Three of these gears run between a sun of 24 teeth and a ring of 96, module 0.7, 20°, on pins 21 mm off the axis.

Each turns on an 8 mm pin with a needle cage 8 × 11 × 8, which rolls directly in the gear. The space along the pin, from carrier to pin head, is 10.2 mm. A hardened washer, 8 × 14 × 1, goes at each end of it. The pin goes in last, and until then the washers mustn't wander off centre.

Each of the two meshes carries 175 N at peak, and the gear turns at 1,600 rpm on its pin, in oil. The whole gearbox may have 8 arcmin of backlash. Quantity: 1,200 a year.

Half the difference between ring and sun gives 36 teeth, 26.6 mm across the tips.

Washers laid flat on the faces would leave 8 mm for the gear. I sink each one 0.5 mm into a 14.2 mm recess, which holds it on centre and lets the teeth be 9 mm wide. The 8 mm needle cage just fills the bore between the recesses, and 0.2 mm of end play remains.

The needles roll in the 11.01 mm bore, so the gear is 16MnCr5, turned, hobbed and case-hardened. Hardening distorts the bore, so it is left undersize and ground to G6 afterwards. Between the recess and the tooth root 4.6 mm of rim remains. At 175 N the tooth load is light: 175 / (9 × 0.7 × 0.377) = 74 MPa in bending.

Each tooth is cut 0.012 mm thin. That is the gear's share of the backlash and keeps the mesh from binding.

CAD program (CadQuery, mm):

```python
"""Input planet."""

from math import acos, cos, degrees, pi, radians, sin, tan
import cadquery as cq

EDGE = 0.3                      # broken edge
MODULE, PRESSURE_ANGLE = 0.7, 20
PLANET_TEETH = 36
THINNING = 0.012
PLANET_D = MODULE * (PLANET_TEETH + 2)
INPUT_FACE = 9
PIN_D, NEEDLE_D, NEEDLE_PLAY = 8, 1.5, 0.01             # needle cages K8x11, on an h5 pin in a G6 bore
PLANET_BORE = PIN_D + 2 * NEEDLE_D + NEEDLE_PLAY
RECESS_D, RECESS = 14.2, 0.5    # each face of a planet holds its washer captive


def polar(radius, angle):
    return radius * cos(radians(angle)), radius * sin(radians(angle))


def half_tooth(teeth, radius, thinning):
    """Half the angle of an outer involute tooth at a radius."""
    pitch_r, alpha = MODULE * teeth / 2, radians(PRESSURE_ANGLE)
    roll = acos(min(pitch_r * cos(alpha) / radius, 1))
    return degrees((pi * MODULE / 2 - thinning) / 2 / pitch_r + tan(alpha) - alpha - tan(roll) + roll)


def tooth_gaps(teeth, inner_d, outer_d, face, thinning=THINNING):
    """All the gaps of a gear between two diameters; one lies on +X."""
    def flank(radius, side):
        return polar(radius, side * (180 / teeth - half_tooth(teeth, radius, thinning)))

    low, high = inner_d / 2, outer_d / 2
    base = MODULE * teeth / 2 * cos(radians(PRESSURE_ANGLE))
    middle = base + 0.4 * (high - base)
    gap = (
        cq.Workplane("XY")
        .moveTo(*flank(low, -1))
        .lineTo(*flank(base, -1))
        .threePointArc(flank(middle, -1), flank(high, -1))
        .threePointArc((high, 0), flank(high, 1))
        .threePointArc(flank(middle, 1), flank(base, 1))
        .lineTo(*flank(low, 1))
        .threePointArc((low, 0), flank(low, -1))
        .close()
        .extrude(face)
        .val()
    )
    return cq.Workplane("XY").polarArray(0, 0, 360, teeth).eachpoint(lambda loc: gap.moved(loc))


def outer_gaps(teeth, face):
    return tooth_gaps(teeth, MODULE * (teeth - 2.5), MODULE * (teeth + 2.2), face)


def planet_blank(face):
    return (
        cq.Workplane("XY")
        .circle(PLANET_D / 2)
        .extrude(face)
        .edges("%CIRCLE")
        .chamfer(EDGE)
        .faces(">Z")
        .workplane()
        .cboreHole(PLANET_BORE, RECESS_D, RECESS)
        .faces("<Z")
        .workplane()
        .circle(RECESS_D / 2)
        .cutBlind(-RECESS)
        .edges(cq.selectors.RadiusNthSelector(0))
        .chamfer(EDGE)
    )


face = INPUT_FACE

result = planet_blank(face).cut(outer_gaps(PLANET_TEETH, face))
```
